Tie plates join the two uprights of a stacker's mast and bolt it to the chassis, two to a truck and 120 a year. The chassis wall has M12 threads 195 mm either side of the centreline, at 35 and 85 mm above the tie's lower edge; the uprights' front faces stand 20 mm off that wall and reach from 245 to 295 mm from the centreline, and pull away from it with 12.5 kN in all. Level with the lower edge of the upper tie lies a chain yoke, on which M12 anchors with lock nuts stand at ±60 mm, 10 mm behind the uprights' front faces; a hose clip and a lead clip need M5 threads at 146 and 164.5 mm to the right, 60 mm up.

The 20 mm between wall and uprights is filled by one laser-cut S355 plate, 570 x 120 mm. It laps each upright by 40 mm and ends 10 mm inside its outer face, which leaves a ledge for the weld.

Each upright pulls with 6.25 kN, at most 90 mm outside the bolts: 560 N m. Through the two 13.5 mm holes, 93 mm of height remains, and 20 mm of thickness carries it with 91 MPa.

The anchors decide the lower edge. An M12 nut measures 10.4 mm from axis to corner, and the plate's face is 10 mm away, so it couldn't be turned. Two notches, 40 mm wide and 24 high, make room. The lower tie doesn't need them, but one shape for both saves a drawing and a stack of sorted parts. Two M5 threads take the clips.

The model, in OpenSCAD:

```openscad
// Crossmember. The notches clear the chain anchors.

$fn = 96;

SIDES = [-1, 1];  // left, right
MAST_BOLT_CLEAR = 13.5;  // M12, ISO 273 medium
HOSE_Y = 130;
WIRE_LEAD_Y = 175;
CROSS_CLIP_Z = 60;
MAST_Y = 295;
CROSS_T = 20;
CROSS_H = 120;
MAST_BOLT_Y = 195;
MAST_BOLT_Z = [35, 85];
CHAIN_Y = 60;
HOSE_D = 16;
LEAD_D = 5;
CLIP_SCREWS_Y = [HOSE_Y + HOSE_D / 2 + 8, WIRE_LEAD_Y - LEAD_D / 2 - 8];

// A rectangle between two corners.
module area(u0, v0, u1, v1, r = 0) {
    translate([u0, v0])
        offset(r = r)
            offset(delta = -r)
                square([u1 - u0, v1 - v0]);
}

// Circles for holes.
module circles(points, d) {
    for (p = points)
        translate(p)
            circle(d = d);
}

translate([-CROSS_T, 0, 0])
    rotate([90, 0, 90])
        linear_extrude(CROSS_T)
            difference() {
                area(10 - MAST_Y, 0, MAST_Y - 10, CROSS_H);
                circles([for (s = SIDES, z = MAST_BOLT_Z) [s * MAST_BOLT_Y, z]], MAST_BOLT_CLEAR);
                circles([for (y = CLIP_SCREWS_Y) [y, CROSS_CLIP_Z]], 5);
                for (s = SIDES)
                    area(s * CHAIN_Y - 20, -20, s * CHAIN_Y + 20, 24, 10);
            }
```
